Design the side wall of a lift-off cover that keeps hands away from a screw drive. The wall fits between a front and a rear wall 120 mm apart and stands 243 mm high on a flat deck. A 44 mm wide lever crosses it on its centre line and, over its whole swing, rises to 117 mm above the deck at this wall. The lever is already in place, reaching well into the tower, when the cover is lowered from above.

The lever's bracket, 60.4 mm wide, stands on the deck 2.5 mm outside this wall and closes the space below the lever to fingers. A small hood closes the space above the lever. Its tab, 30 mm wide and 3 mm thick, enters this wall on the centre line with its underside 124 mm above the deck. The cover is used indoors, carries no working load and is needed 25 times a year.

A flat wall with two openings is quickest to laser-cut from sheet. I use 3 mm cast acrylic, which cements well to the neighbouring walls along its edges and needs no paint. The laser leaves stress in those edges, and cement would craze them, so the cut wall is annealed before it is cemented.

Because the cover drops over a lever that is already there, the lever's opening must run out through the bottom edge. A closed window would force someone to dismantle the lever for every repair. The slot is 50 mm wide, leaving 3 mm on each side of the lever, and 119.5 mm high, leaving about 2.5 mm above its highest point. Its upper corners have a 3 mm radius, since a sharp inside corner in acrylic starts cracks.

The hood's tab gets its own opening of 30.2 × 3.2 mm, enough play for cement. A 4.5 mm bridge remains between it and the slot.

The model, in OpenSCAD:

```openscad
// Tower right, drawn lying flat: y is the height above the deck, x = 0 the centre line, z the thickness.

$fn = 96;

TOWER_H = 243;
TOWER_DEPTH = 126;
TOWER_T = 3;
TOWER_SLOT = [50, 119.5];  // lets the cover drop over the lever's tail
HOOD_H = 124;
HOOD_TAB = 30;
HOOD_PLAY = 0.2;

module tower_sheet(width, height) {
    translate([-width / 2, 0])
        square([width, height]);
}

module rounded_rectangle(width, height, r) {
    offset(r = r)
        square([width - 2 * r, height - 2 * r], center = true);
}

module tower_right() {
    hood_slot = [HOOD_TAB + HOOD_PLAY, TOWER_T + HOOD_PLAY];

    linear_extrude(height = TOWER_T)
        difference() {
            tower_sheet(TOWER_DEPTH - 2 * TOWER_T, TOWER_H);
            rounded_rectangle(TOWER_SLOT[0], 2 * TOWER_SLOT[1], TOWER_T);
            translate([-hood_slot[0] / 2, HOOD_H])
                square(hood_slot);
        }
}

tower_right();
```
